Design the downstream half of a hand-closed filter holder for 47 mm membranes, 1,000 a year, for 6.8 bar, 18 bar proof and steam at 121 °C. Measured from its open rim, it receives a 47.4 mm spigot, 5.5 mm long, with an O-ring that needs a 47.5 mm bore 1 to 3 mm deep; a 52 mm flange lands on the rim; the membrane rests 6 mm deep on a 0.38 mm screen and a 0.91 mm underdrain, both 45 mm across, the latter with 3.1 mm holes on radii of 2.5 to 18.5 mm in 4 mm steps; a second O-ring, of 40 mm bore and 2.5 mm cord, presses the membrane onto the screen. A closing ring with an M54 × 1.5 internal thread covers 5 to 12 mm behind the rim, has a 52.5 mm bore ahead of it, and pulls with up to 3.2 kN. Forceps must reach behind the membrane, a hand must hold the part while the ring turns, little liquid may stay behind, and the outlet is a male 1/4-18 NPT.

The bores, rim and thread must run true to each other, so the part is turned from 304 bar with all three in one chucking, then milled.

- **Seat:** a 47.5 mm bore with a 1 mm lead-in for the O-ring, then a 45.3 mm recess for the discs.
- **Floor:** four ring grooves, 3.175 mm wide and 0.8 mm deep, lie under the outer hole rings. The lands between them carry the underdrain. Four channels, 2 mm deep, lead to the 6 mm port.
- **Forceps:** two notches, 3.6 to 6.8 mm deep, clear the O-ring's track and go 0.8 mm under the membrane. They leave 1.05 mm of wall, which sees about 1.8 × 24.95/1.05 = 43 MPa at proof.
- **Outside:** the first 5.5 mm are plain at 52 mm, so the ring starts square. A relief ends the thread. The 57 mm knurled band starts 13 mm back, 1 mm clear of the ring, and a cone sheds weight toward the stub.

The model, in CadQuery:

```python
"""Outlet body."""

from math import cos, pi, radians, sin, tan
import cadquery as cq

EDGE, BREAK = 0.5, 0.2  # chamfers on large and on small edges
KNURL_PITCH = 1.2
KNURL_DEPTH = 0.25
MEMBRANE_D = 47
DISC_D = 45  # screen and underdrain; the membrane overhangs them, so that forceps get under its rim
DRAIN_T = 0.91
DRAIN_PITCH = 4
DRAIN_INNER_R = 2.5
DRAIN_RINGS = 5
SCREEN_T = 0.38
DRAIN_RADII = [DRAIN_INNER_R + i * DRAIN_PITCH for i in range(DRAIN_RINGS)]
NPT_D = 13.7
STUB_L = 15
STUB_LEAD = 1
PORT_D = 6
CLOSE_D = 54
CLOSE_LEAD = 1
RING_H = 18
LIP_T = 2.5
WASHER_T = 0.5
BAND_D, BAND_H, BAND_GAP = 57, 9, 1
NECK_D, NECK_W, CONE_H, CONE_TOP_D = 51.5, 2.25, 8, 17
RIM_D, RIM_L = CLOSE_D - 2 * CLOSE_LEAD, 5.5  # plain ahead of the thread, so that the ring starts square
SEAT_D, SEAT_L, SEAT_LEAD = MEMBRANE_D + 0.5, 6, 1  # filter 47 seat; its bore also takes the inlet's spigot
RECESS_D = DISC_D + 0.3  # for the discs
NOTCH_D, NOTCH_H, NOTCH_DEPTH, NOTCH_UNDER = 12.7, 3.175, 1.2, 0.8  # two, for forceps, in the seat's wall between the two seals; 1/2 x 1/8 inch keyseat cutter
CHANNEL_W, CHANNEL_L, CHANNEL_H, CHANNELS, GUTTER_H = 3.175, 18, 2, 4, 0.8  # radial channels and ring grooves in the floor; 1/8 inch cutter
FLOOR_Z = SEAT_L + SCREEN_T + DRAIN_T
NOTCH_R, NOTCH_Z = (SEAT_D - NOTCH_D) / 2 + NOTCH_DEPTH, SEAT_L + NOTCH_UNDER
FLANGE_T = 3
RING_TOP = FLANGE_T + WASHER_T + LIP_T
BAND_Z = RING_H - RING_TOP + BAND_GAP
CONE_TOP = BAND_Z + BAND_H + CONE_H


def stub(z):
    """Outline of a 1/4 NPT stub that stands on z."""
    return [(NPT_D, z), (NPT_D, z + STUB_L - STUB_LEAD), (NPT_D - 2 * STUB_LEAD, z + STUB_L)]


def lead(length):
    """What a 20 degree lead-in adds to a bore."""
    return round(2 * length * tan(radians(20)), 2)


OUTLET_RIM = [(RIM_D - 2 * BREAK, 0), (RIM_D, BREAK), (RIM_D, RIM_L)]
OUTLET_THREAD = [(CLOSE_D, RIM_L + CLOSE_LEAD), (CLOSE_D, BAND_Z)]
OUTLET_BAND = [(BAND_D - 2 * EDGE, BAND_Z), (BAND_D, BAND_Z + EDGE), (BAND_D, BAND_Z + BAND_H - EDGE)]
OUTLET_CONE = [(BAND_D - 2 * EDGE, BAND_Z + BAND_H), (CONE_TOP_D, CONE_TOP), *stub(CONE_TOP)]
OUTLET_RECESS = [(SEAT_D + lead(SEAT_LEAD), 0), (SEAT_D, SEAT_LEAD), (SEAT_D, SEAT_L), (RECESS_D, SEAT_L), (RECESS_D, FLOOR_Z), (PORT_D, FLOOR_Z)]
OUTLET_RELIEF = (NECK_D, BAND_Z - NECK_W, NECK_W)


def turned(outline):
    """Revolves a closed outline of (diameter, z) about z."""
    return (
        cq.Workplane("XZ")
        .polyline([(d / 2, z) for d, z in outline])
        .close()
        .revolve(360, (0, 0, 0), (0, 1, 0))
    )


def groove(d, z, width, from_d):
    """The cutter for a groove from the diameter from_d to d."""
    return turned([(d, z), (from_d, z), (from_d, z + width), (d, z + width)])


def knurl(d, z, length, pitch):
    """The cutter for a diamond knurl (DIN 82 RGE): points and crossings of grooves alternate on a grid round the band."""
    columns, rows = 2 * round(pi * d * cos(radians(30)) / pitch), round(length / pitch)

    def point(i, j):
        r = d / 2 - (0.01 if (i + j) % 2 else KNURL_DEPTH * pitch)
        angle = 2 * pi * i / columns
        return cq.Vector(r * cos(angle), r * sin(angle), z + j * length / rows)

    grid = [[point(i, j) for i in range(columns)] for j in range(rows + 1)]
    facets = [grid[0], grid[-1]]
    for j in range(rows):
        for i in range(columns):
            a, b, c, e = grid[j][i - 1], grid[j][i], grid[j + 1][i], grid[j + 1][i - 1]
            facets += [(a, b, c), (a, c, e)] if (i + j) % 2 else [(a, b, e), (b, c, e)]
    faces = [cq.Face.makeFromWires(cq.Wire.makePolygon(facet, close=True)) for facet in facets]
    band = cq.Solid.makeSolid(cq.Shell.makeShell(faces))
    return cq.Workplane("XY", origin=(0, 0, z)).circle(d / 2).extrude(length).cut(band)


body = turned([*OUTLET_RIM, *OUTLET_THREAD, *OUTLET_BAND, *OUTLET_CONE, (PORT_D, CONE_TOP + STUB_L), *OUTLET_RECESS[::-1]])
body = body.cut(groove(*OUTLET_RELIEF, CLOSE_D))
for r in DRAIN_RADII[1:]:  # the lands between these grooves carry the underdrain
    body = body.cut(groove(2 * r - CHANNEL_W, FLOOR_Z, GUTTER_H, 2 * r + CHANNEL_W))

# channels to the port
channel = (
    cq.Workplane("XY", origin=(CHANNEL_L / 2, 0, FLOOR_Z))
    .slot2D(CHANNEL_L + CHANNEL_W, CHANNEL_W)
    .extrude(CHANNEL_H)
)
for i in range(CHANNELS):
    body = body.cut(channel.rotate((0, 0, 0), (0, 0, 1), i * 360 / CHANNELS))

# forceps notches
notches = (
    cq.Workplane("XY", origin=(0, 0, NOTCH_Z))
    .pushPoints([(NOTCH_R, 0), (-NOTCH_R, 0)])
    .circle(NOTCH_D / 2)
    .extrude(-NOTCH_H)
)
body = body.cut(notches)
body = body.cut(knurl(BAND_D, BAND_Z, BAND_H, KNURL_PITCH))  # runs out in the band's two chamfers

result = body
```
